On top of a robot's first link, a round well gives access to the shoulder gear's screws. It needs a removable lid that keeps dust and fingers out. Datum: the link's flat top face, z = 0, on the well's axis.
- Well: 104 mm across at the face, narrowing to 103.7 mm at 3 mm depth.
- The flat face round it is 120 mm across; stay within it.
- A central post, 14 mm across, ends at z −2 with a blind M3 thread.
- The gear's screw heads end at z −9.
- The lid turns with the link, carries no load and must not rattle.
- Indoors, in view of the user; 1,200 a year.

With no load and a visible surface, a flame-retardant ABS moulding does the job. It is coloured through and needs no paint.

The lid is a shallow dome, 117 mm across and 6.5 mm high, with a roof about 2 mm thick. Its rim rests on the link's face. A short skirt, 102.4 mm across, drops 3 mm into the well and centres it with about 0.8 mm of play all round.

One M3 screw holds it. A central tube reaches down to z −1.7, 0.3 mm short of the post. Tightening springs the dome down by that small gap, which keeps the rim pressed on the link's face. Then plastic meets metal, and the post stops the dome from going further. The screw's head sits in a 6 mm recess, below the crown.

The gap keeps the lid from rattling. If rim and tube reached their seats together, a tube moulded 0.1 mm too long would hold the rim 0.1 mm off the link's face. With the gap, such a tube still leaves the dome 0.2 mm to spring.

Skirt, tube and hole all taper along the axis, so a plain two-plate mould releases the cap. It parts under the rim and is gated at the edge.

CAD program (CadQuery, mm):

```python
"""Shoulder cap."""

import cadquery as cq

CLEAR = {3: 3.4, 4: 4.5, 5: 5.5, 6: 6.6, 8: 9}
BOSS_1_Z = (298, 356)
CAP_WELL_D = 104
CAP_POST_Z = 354
CAP_D, CAP_EDGE, CAP_RISE, CAP_WALL = 117, 2, 4.5, 2


def turned(outside):
    """A turned piece from (diameter, z) along its outside."""
    points = [(d / 2, z) for d, z in outside]
    section = [(0, outside[0][1]), *points, (0, outside[-1][1])]
    return cq.Workplane("XZ").polyline(section).close().revolve(360, (0, 0), (0, 1))


def post(d, levels):
    """A round boss or well through (z, inset)."""
    return turned([(d - 2 * inset, z) for z, inset in levels])


CAP_GAP = 0.3  # the tube ends that far above the post, so that the screw springs the dome down and presses the rim on the link
CAP_SEAT, CAP_FOOT = 4.5, CAP_POST_Z - BOSS_1_Z[1] + CAP_GAP


def dome(r, edge, rise):
    """A shallow dome that stands on z = 0."""
    return (
        cq.Workplane("XZ")
        .moveTo(0, edge + rise)
        .spline([(r - 0.05, edge)], tangents=[(1, 0), (r, -2 * rise)], includeCurrent=True)
        .lineTo(r, 0)
        .lineTo(0, 0)
        .close()
        .revolve(360, (0, 0), (0, 1))
    )


def cap_room():
    return (
        dome(CAP_WELL_D / 2 - 2.5, CAP_EDGE - CAP_WALL + 1.2, CAP_RISE - 1.2)
        .union(post(CAP_WELL_D - 5, [(-3, -0.2), (0, 0)]))
        .cut(post(8.4, [(CAP_FOOT, 0.2), (CAP_EDGE + CAP_RISE, -0.2)]))
    )


def cap_outside():
    return dome(CAP_D / 2, CAP_EDGE, CAP_RISE).union(post(CAP_WELL_D - 1.6, [(-3, 0.3), (0, 0)]))


def cap_hole():
    return turned([(CLEAR[3], CAP_FOOT), (CLEAR[3] + 0.2, CAP_SEAT), (6, CAP_SEAT), (6.2, CAP_EDGE + CAP_RISE + 1)])


cap = cap_outside().cut(cap_room()).cut(cap_hole())

result = cap
```
